- A loose rack in which a laboratory robot finds its larger vials.
- Footprint by ANSI/SLAS: 127.76 x 85.48 mm. It drops into a tray's pocket of 128.36 x 86.08, 12 deep, with corners of R2.2.
- Vials: 22.5 mm in diameter, 46 or 75.5 high, up to about 40 g each. As many as the footprint takes, in a regular grid centred on it.
- The robot lifts each vial straight up by its 18 mm cap. The top of a tall vial must stay within 2 mm of its place.
- Solvent drips, room temperature, handled and wiped daily.
- 1,000 are needed a year.

Five columns by three rows is the most a grid can hold: a sixth column would need 135 mm of vials and a fourth row 90. I space them 25 and 27.5 mm.

At 1,000 a year a mould pays, and polypropylene stands the solvents. The rack is a shell, 24 high, open below, with 2.7 mm sides and a 2 mm top. Cups hang from the top and merge along the rows, which stiffens the shell without solid blocks that would sink. The outside has 1.2 degrees of draft, and the R8 corners clear the pocket's. But they miss the ANSI/SLAS footprint, which asks for R3.18 ± 1.6, so 4.78 at most. This pocket holds the rack by its straight sides and would take either, but the brief wants the standard's footprint: before the mould is cut, RACK_CORNER must go from 8 to 4. That still clears the pocket's R2.2, and leaves R1.3 inside the 2.7 mm sides.

Each bore is 22 deep over a 2 mm floor and narrows from 23.2 to 22.8. The wide mouth lets a vial in easily and the narrow foot centres it. Leaning as far as it can, a tall vial is 1.6 mm off at its cap. The rack's play in its pocket adds 0.3 each way, or 0.4 cornerwise, which makes 2.0 and leaves nothing to spare. But only a push holds a vial there: let go, it stands flat on its floor, where 0.15 of play at the foot and the rack's 0.4 put it less than 0.6 off.

The model, in FreeCAD:

```python
"""Rack 15."""

import math
import FreeCAD as App
import Part
from FreeCAD import Vector

DRAFT = 1.2
RACK = (127.76, 85.48)
RACK_CORNER = 8
RACK_15 = (5, 3, 25, 27.5, 23.2, 24, 22)
UP = Vector(0, 0, 1)


def rect(inset, z):
    x, y, r = RACK[0] / 2 - inset, RACK[1] / 2 - inset, RACK_CORNER - inset
    k = r * (1 - math.sqrt(0.5))
    corners = [
        (Vector(x, y - r, z), Vector(x - k, y - k, z), Vector(x - r, y, z)),
        (Vector(-x + r, y, z), Vector(-x + k, y - k, z), Vector(-x, y - r, z)),
        (Vector(-x, -y + r, z), Vector(-x + k, -y + k, z), Vector(-x + r, -y, z)),
        (Vector(x - r, -y, z), Vector(x - k, -y + k, z), Vector(x, -y + r, z)),
    ]
    edges = []
    for i, (start, middle, end) in enumerate(corners):
        edges.append(Part.Arc(start, middle, end).toShape())
        edges.append(Part.LineSegment(end, corners[(i + 1) % 4][0]).toShape())
    return Part.Wire(edges)


def drafted(inset, height):
    top_inset = inset + height * math.tan(math.radians(DRAFT))
    return Part.makeLoft([rect(inset, 0), rect(top_inset, height)], True, True)


def cones(d, end_d, span, points):
    return [Part.makeCone(d / 2, end_d / 2, span[0] - span[1], Vector(x, y, span[0]), -UP) for x, y in points]


def grid(columns, rows, across, along):
    return [((i - (columns - 1) / 2) * across, (j - (rows - 1) / 2) * along) for j in range(rows) for i in range(columns)]


def rack_places(rack):
    return grid(*rack[:4])


rack = RACK_15
cup_wall = 1.5

bore, height, depth = rack[4:]
wall, narrowing = 2, depth * math.tan(math.radians(DRAFT))

part = drafted(0, height).cut(drafted(wall + 0.7, height - wall))
cups = cones(bore + 2 * cup_wall, bore + 2 * cup_wall - narrowing, (height - wall, height - depth - wall), rack_places(rack))
part = part.multiFuse(cups).removeSplitter()
bores = cones(bore, bore - 0.9 * narrowing, (height, height - depth), rack_places(rack))
part = part.cut(Part.makeCompound(bores))

result = part.removeSplitter()
Part.show(result)
```
